Design the body that joins three gas valves to a heated nozzle and closes a satellite's vapour chamber. We need one a year. Datum: centre of the tank's aft face, z into the tank.

- Chamber: 22.4 mm bore, up to 15 bar. An O-ring 22 x 2.5 lies in a seat 28.4 across and 1.9 deep.
- Tank screw holes for 2.9 mm screws at (±13, ±13). Stay within 40 x 40 mm outside; a circuit board lies 5.9 mm below the datum.
- Valves: three, with outlet stubs 2 mm across and 4 long, 120° apart on a 4 mm radius.
- Each valve's two wires leave the chamber by a glass feed-through, 2.9 x 5.
- Nozzle seat: M12 x 1 thread from z = 11.5 to 18, end face at z = 20. A fork key tightens it from the nozzle side by two flats, 10 mm across, on the thread's first 2 mm, and needs room to reach them. A mixer disc, 10.8 x 1, lies on it, clocked by a 2 mm dowel at 4 mm radius, midway between two valves.
- The nozzle's heater, 10 mm across and at 270 °C, reaches z = 1.

Everything here is coaxial or parallel to one axis, so it can be milled from two sides. Aluminium 6061-T6 cuts easily and holds the fine thread.

A 22 mm spigot, 26 high, fills the chamber's mouth and centres the O-ring. The 33 mm square flange, 3 thick, squeezes the ring by 24%. At 15 bar the seat's area pushes with 28.4² x π/4 x 1.5 = 950 N, or 238 N a screw.

From the nozzle side come a 12.5 mm room, which leaves 1.25 mm round the heater, the thread, and an 11 mm seat for the mixer up to z = 21. The 5 mm of metal above it holds the valve stubs and carries the pressure at under 2 MPa, its holes not counted.

The feed-throughs sit at 8.5 mm radius, between the valves. Their 2.5 mm wire holes run down the spigot's wall, with 1 mm left toward the hot room. The dowel hole is blind, 3.1 deep, so it cannot leak.

CAD program (CadQuery, mm):

```python
"""Injector. Origin on the face that bears on the tank. The valves and their feed-throughs are bonded into it on the bench."""

import cadquery as cq

BOND = 0.1  # on the diameter of a bonded seat
EDGE = 0.3  # lead-in chamfer
TAPPING_CLEAR = 3.2
FOOT_H = 8
WEB_AT = 13
CROSSINGS = [(a * WEB_AT, b * WEB_AT) for a in (1, -1) for b in (1, -1)]
VALVE_R = 4
STUB_D = 2
FLANGE_W, FLANGE_T, FLANGE_R, SPIGOT_D, SPIGOT_H, HOT_ROOM_D = 33, 3, 3.5, 22, 26, 12.5
MIX_D = 11
MIX_TOP = 29
DOWEL_HOLE = 2.05
DOWEL_DEPTH = 3.1
DOWEL_ANGLE = 60
LEAD_AT, LEAD_D, GLAND_D, GLAND_L = 8.5, 2.5, 3, 5
NOZZLE_Z = 0.5
NOZZLE_T = 2.5
STEM_L = 9
SEAT_CAP = 1
NECK_L = 6.5
SEAT_THREAD = 12
SEAT_PITCH = 1
SEAT_FLATS_L = 2
SEAT_Z = NOZZLE_Z + NOZZLE_T + STEM_L
SEAT_COLD = SEAT_CAP + NECK_L
HOT_ROOM_TOP, TAPPED_TO = SEAT_Z + SEAT_COLD + SEAT_FLATS_L, MIX_TOP - 1.5 * SEAT_PITCH

injector = (
    cq.Workplane("XY")
    .rect(FLANGE_W, FLANGE_W)
    .extrude(-FLANGE_T)
    .edges("|Z")
    .fillet(FLANGE_R)
    .faces(">Z")
    .workplane(origin=(0, 0, 0))
    .circle(SPIGOT_D / 2)
    .extrude(SPIGOT_H)
    .faces(">Z")
    .edges()
    .chamfer(EDGE)
)

for diameter, top in ((HOT_ROOM_D, HOT_ROOM_TOP), (SEAT_THREAD, TAPPED_TO), (MIX_D, MIX_TOP)):
    injector = injector.cut(
        cq.Workplane("XY", origin=(0, 0, top - FOOT_H)).circle(diameter / 2).extrude(-top)
    )

injector = (
    injector.faces(">Z")
    .workplane(origin=(0, 0, SPIGOT_H))
    .polarArray(VALVE_R, 0, 360, 3)
    .hole(STUB_D + BOND, FOOT_H + SPIGOT_H - MIX_TOP)
    .faces(">Z")
    .workplane(origin=(0, 0, SPIGOT_H))
    .polarArray(LEAD_AT, 60, 360, 3)
    .cboreHole(LEAD_D, GLAND_D, GLAND_L)
    .faces("<Z")
    .workplane(origin=(0, 0, -FLANGE_T))
    .pushPoints(CROSSINGS)
    .hole(TAPPING_CLEAR)
)

dowel_hole = (
    cq.Workplane("XY", origin=(0, 0, MIX_TOP - FOOT_H))
    .polarArray(VALVE_R, DOWEL_ANGLE, 360, 1)
    .circle(DOWEL_HOLE / 2)
    .extrude(DOWEL_DEPTH)
)

result = injector.cut(dowel_hole)
```
